A beach rover's scoop lifts litter over its own pivot and tips it into a basket, and 20 rovers a year need a chute on the scoop that keeps items from falling short. With the scoop level, the top of its upright back is 157 mm ahead of the pivot and 91 mm below it. The back is 214 mm wide and 3 mm thick, with M3 holes 83 mm either side of the middle, 15 mm below its top. The scoop turns up and back through 182 degrees from level. The basket's near rim is 101 mm behind the pivot and 83 mm above it. Items weigh up to 0.3 kg, and a 66 mm can must still enter the scoop, whose floor is 91 mm below the back's top. Sun and sand.

The chute has to hold an item until it is over the basket, then let it slide. I set it at 45 degrees, leaning forward over the scoop. It comes level after 135 degrees of turn, and with a length of 59 mm its edge is then 106 mm behind the pivot, 5 mm past the rim. At the end of the turn it slopes down at 47 degrees.

Since it rises from the back's top, the can's way in stays open. It covers the back's full 214 mm, so nothing slips past its ends.

A strip down the outside of the scoop's back takes the two screws. Chute and strip are 3 mm thick: 3 N at the edge gives 3 x 59 / 321 = 0.6 MPa. I print it in ASA, lying on the chute's back, so the strip leans at 45 degrees. The free edge is rounded.

The part in build123d (millimetres):

```python
"""Flap. Lies on the back of its chute; the origin is where it meets the top of the scoop's back."""

import math
from build123d import *

M3 = 3.4
SCOOP_HALF = 107
SCOOP_TOP = 91
FLAP_L, FLAP_T, FLAP_SLOPE, FLAP_STRIP, FLAP_SCREW = 59, 3, 45, 26, (83, 106)
CUT, FOOT = Mode.SUBTRACT, (Align.CENTER, Align.CENTER, Align.MIN)
LEFT = (1, 0, 0)
SIDES = (1, -1)


def block(x, y, z, mode=Mode.ADD):
    """A box between two x, two y and two z."""
    with Locations(tuple((a + b) / 2 for a, b in (x, y, z))):
        Box(*(abs(b - a) for a, b in (x, y, z)), mode=mode)


def peg(at, way, d, length, mode=Mode.ADD):
    with Locations(Plane(origin=at, z_dir=way)):
        Cylinder(d / 2, length, align=FOOT, mode=mode)


strip = Plane((0, 0, 0), LEFT, (0, math.cos(math.radians(FLAP_SLOPE)), math.sin(math.radians(FLAP_SLOPE))))
with BuildPart() as flap:
    block((-SCOOP_HALF, SCOOP_HALF), (-FLAP_L, 0), (-FLAP_T, 0))
    fillet(flap.edges().filter_by(Axis.X).group_by(Axis.Y)[0].sort_by(Axis.Z)[-1], FLAP_T - 1)
    with Locations(strip):
        block((-SCOOP_HALF, SCOOP_HALF), (0, FLAP_T), (-2 * FLAP_T, FLAP_STRIP))
    block((-SCOOP_HALF, SCOOP_HALF), (-FLAP_L, FLAP_L), (-FLAP_T, -FLAP_L), CUT)
    for s in SIDES:
        peg(strip.from_local_coords((s * FLAP_SCREW[0], 0, FLAP_SCREW[1] - SCOOP_TOP)), strip.y_dir, M3, FLAP_T, CUT)

result = flap.part
```
